- Holds the two ball bearings of a turntable under the top of a cast base.
- Datum: the axis and the housing's lower end.
- Bearings: outer rings 42 x 12 mm, lower faces at 0 and 45 mm, with a spacer between them. All go in from below.
- Base: a flat seat 90 mm across, facing down at 53 mm, with a 52 mm hole through its 7 mm wall. Four M5 screws come down through it on a 72 mm circle.
- Gear plate: closes the lower end and holds the bearings in. Its 64 mm recess takes the last 2 mm of the housing; four M4 screws on a 53 mm circle, in line with the M5 ones.
- A 26 mm hub turns in the upper opening.
- Load: 120 N down and 6.5 N m of tilt.
- 150 a year, indoors, dry.

Gears hang from this piece, so bearing bore and gear plate register must share one axis. Turning both in one chucking gives that directly. At 150 a year, bar of 6061-T6 needs no casting or tool.

The 42 mm bore runs 57 mm up from the lower end, exactly two bearings and a 33 mm spacer, and stops at a 3 mm shoulder with a 36 mm opening. The hub has 5 mm of room round it there. The gear plate closes the stack from below.

With the outside at 64 mm the wall is 11 mm thick, enough for M4 threads 10 mm deep in its middle. An 84 mm flange, 8 mm thick, carries the M5 threads and bears on the base's seat. Above it a pilot 7 mm long centres the housing in the 52 mm hole.

Tilt puts 6.5 N m / 45 mm = 144 N on each bearing, which is light for this size.

The part in build123d (millimetres):

```python
"""Spindle housing, upright on the z axis; its lower end, the brief's datum, lies at z = 68."""

import math
from build123d import *

ADD, CUT = Mode.ADD, Mode.SUBTRACT
PITCH = {2: 0.4, 3: 0.5, 4: 0.7, 5: 0.8, 6: 1, 8: 1.25, 10: 1.5, 12: 1.75}  # ISO 261 coarse
LEAD_IN = 0.4


def sin(angle):
    return math.sin(math.radians(angle))


def cos(angle):
    return math.cos(math.radians(angle))


def polar(radius, angle, centre=(0, 0)):
    return centre[0] + radius * cos(angle), centre[1] + radius * sin(angle)


def circle_of(radius, count, start=0, centre=(0, 0)):
    return [polar(radius, start + 360 * k / count, centre) for k in range(count)]


def above(z, points):
    return [Pos(*p, z) for p in points]


def below(z, points):
    return [Pos(*p, z) * Rot(180, 0, 0) for p in points]


DRUM_Z = 128
HOUSING_Z, HOUSING_D, HOUSING_FLANGE_D, HOUSING_FLANGE_Z, HOUSING_PILOT_D, HOUSING_BORE = 68, 64, 84, (113, 121), 52, 36
HOUSING_SCREWS = circle_of(36, 4, 45)
GEAR_PLATE_SCREWS = circle_of(26.5, 4, 45)
TABLE_BEARING = (20, 42, 12)
PLATTER_HUB_Z = 125


def corners(points, closed=True):
    """Each corner (x, y) or (x, y, radius) as the start, middle and end of its blend."""
    out = []
    for k, p in enumerate(points):
        here = Vector(p[0], p[1])
        if len(p) < 3 or not p[2] or not closed and k in (0, len(points) - 1):
            out.append((here, None, here))
            continue
        a, b = ((Vector(*points[j][:2]) - here).normalized() for j in (k - 1, (k + 1) % len(points)))
        half = a.get_angle(b) / 2
        reach = p[2] * cos(half) / sin(half)
        out.append((here + a * reach, here + (a + b).normalized() * (p[2] / sin(half) - p[2]), here + b * reach))
    return out


def outline(points):
    """The face inside a polygon whose corners may carry a radius."""
    blends, edges = corners(points), []
    for (start, middle, end), following in zip(blends, blends[1:] + blends[:1]):
        if middle is not None:
            edges.append(Edge.make_three_point_arc(start, middle, end))
        if (following[0] - end).length > 1e-6:
            edges.append(Edge.make_line(end, following[0]))
    face = Face(Wire(edges))
    return face if face.normal_at().Z > 0 else -face


def turned(points, mode=ADD, at=Pos()):
    """Revolves a half section of (radius, z) corners about z."""
    revolve(at * (Plane.XZ * outline(points)), Axis(at.position, at.z_axis.direction), mode=mode)


def rounds(places, d, z, mode=ADD):
    with Locations(*(p * Pos(0, 0, min(z)) for p in places)):
        Cylinder(d / 2, abs(z[1] - z[0]), align=(Align.CENTER, Align.CENTER, Align.MIN), mode=mode)


def drilled(places, d, depth, start=0):
    rounds(places, d, (-depth, start), CUT)


def sunk(places, top, bottom):
    with Locations(*places):
        Cone(bottom / 2, top / 2, (top - bottom) / 2, align=(Align.CENTER, Align.CENTER, Align.MAX), mode=CUT)


def tapped(places, m, depth):
    """A blind thread, with the core drilled three pitches deeper."""
    drilled(places, m, depth)
    drilled(places, core(m), depth + 3 * PITCH[m])


def core(m):
    return round(m - PITCH[m] + 0.001, 1)


def seat(places, d, depth):
    """A fitted bore with its lead-in."""
    drilled(places, d, depth)
    sunk(places, d + 2 * LEAD_IN, d)


def steps(rows, bore=0):
    """A half section from rows of (diameter, from z, to z), with a lead-in on each outer corner."""
    points = [(bore / 2, rows[0][1])]
    for k, (d, low, high) in enumerate(rows):
        r = d / 2
        points += [(r - LEAD_IN, low), (r, low + LEAD_IN)] if k == 0 or rows[k - 1][0] < d - 2 * LEAD_IN else [(r, low)]
        points += [(r, high - LEAD_IN), (r - LEAD_IN, high)] if k == len(rows) - 1 or rows[k + 1][0] < d - 2 * LEAD_IN else [(r, high)]
    return [*points, (bore / 2, rows[-1][2])]


with BuildPart() as part:
    turned(steps([(HOUSING_D - 0.05, HOUSING_Z, HOUSING_FLANGE_Z[0]), (HOUSING_FLANGE_D, *HOUSING_FLANGE_Z), (HOUSING_PILOT_D - 0.05, HOUSING_FLANGE_Z[1], DRUM_Z)], HOUSING_BORE))
    seat(below(HOUSING_Z, [(0, 0)]), TABLE_BEARING[1], PLATTER_HUB_Z - HOUSING_Z)
    drilled(above(HOUSING_FLANGE_Z[1], HOUSING_SCREWS), 5, HOUSING_FLANGE_Z[1] - HOUSING_FLANGE_Z[0])
    tapped(below(HOUSING_Z, GEAR_PLATE_SCREWS), 4, 10)

result = part.part
```
